Design the phase and neutral contact of a 32 A industrial plug. It joins a flexible core of 2.5 to 6 mm², stripped 12 to 14 mm, to the socket's sprung sleeve.

Measured from its tip: the sleeve takes a 6 mm pin, 45 mm long. The housing's floor has a 6.2 mm hole up to 49 mm, then a seat 11.2 mm across and 2.8 mm deep, with a flat 4.6 mm outward of centre. Above it a plastic pocket, 11.6 mm across, ends at 69.2 mm. The core comes in from behind, and the pocket's roof will be opened wherever you want it. Two bought M4 × 8 slotted screws clamp the core; with the plug open, a driver reaches them radially from outside, from 58 mm up, through a slot 3.2 mm wide; behind it the screws have a channel 4.6 mm wide.

Neighbouring contacts stand 17.8 mm away and need 5.5 mm of air. Keep below 2 A/mm². We make 200,000 a year on a lathe without driven tools.

At 200,000 a year, machining time matters, so the pin is turned from free-cutting brass and nickel-plated. The lathe cannot cross-drill, so the wire bore, screw holes and flat are simple drilled, tapped and milled features for later set-ups.

The 6 mm shank carries 32 / 28.3 = 1.1 A/mm², and its tip is rounded by 2 mm to find the sleeve. The barrel is 11 mm across, which leaves 6.8 mm to its neighbour. It ends at 69 mm, 0.2 mm short of the roof. A flat 4.5 mm from centre stops it turning in its seat.

The wire bore is 4.5 mm wide and 13 mm deep. On centre it would leave the screws 3.2 mm of thread. It lies 2 mm off centre, away from the screws, which gives them 5.2 mm, or 1.3 diameters, and still leaves 1.25 mm of wall behind the core. The screws sit at 60 and 65.5 mm, both over the stripped length.

CAD program (CadQuery, mm):

```python
"""Phase pin."""

from math import radians, tan
import cadquery as cq

PHASE_D = 6
SHOULDER_X = 49
TIP_R = 2
BARREL_D, BARREL_X, EDGE = 11, 69, 0.3  # pillar terminals, 6.8 apart
WIRE_D, WIRE_DEPTH, DRILL_POINT = 4.5, 13, 140  # for 2.5 to 6 mm2
WIRE_AT = -2  # the bore lies off centre, which leaves the screws 1.3 diameters of thread
TERMINAL_X = (60, 65.5)
FLAT_AT, FLAT_L = 4.5, 3.5  # keys the pin in its seat
DRILL_DEPTH = WIRE_DEPTH + WIRE_D / 2 / tan(radians(DRILL_POINT / 2))
SET_D = 4
d = PHASE_D

r, bore = BARREL_D / 2, WIRE_D / 2
pin = (
    cq.Workplane("XZ")
    .lineTo(d / 2 - TIP_R, 0)
    .tangentArcPoint((d / 2, TIP_R), relative=False)
    .lineTo(d / 2, SHOULDER_X)
    .lineTo(r, SHOULDER_X)
    .lineTo(r, BARREL_X - EDGE)
    .lineTo(r - EDGE, BARREL_X)
    .lineTo(0, BARREL_X)
    .close()
    .revolve(360, (0, 0, 0), (0, 1, 0))
)
# wire bore
wire_bore = (
    cq.Workplane("XZ", origin=(WIRE_AT, 0, BARREL_X))
    .polyline([(0, 0), (0, -DRILL_DEPTH), (bore, -WIRE_DEPTH), (bore, -EDGE), (bore + EDGE, 0)])
    .close()
    .revolve(360, (0, 0, 0), (0, 1, 0))
)
flat = cq.Workplane("XY", origin=(FLAT_AT, 0, SHOULDER_X)).box(
    r, BARREL_D, FLAT_L, centered=(False, True, False)
)
# two M4 cross holes
cross_holes = (
    cq.Workplane("YZ", origin=(WIRE_AT, 0, 0))
    .pushPoints([(0, x) for x in TERMINAL_X])
    .circle(SET_D / 2)
    .extrude(BARREL_D)
)

result = pin.cut(wire_bore).cut(flat).cut(cross_holes)
```
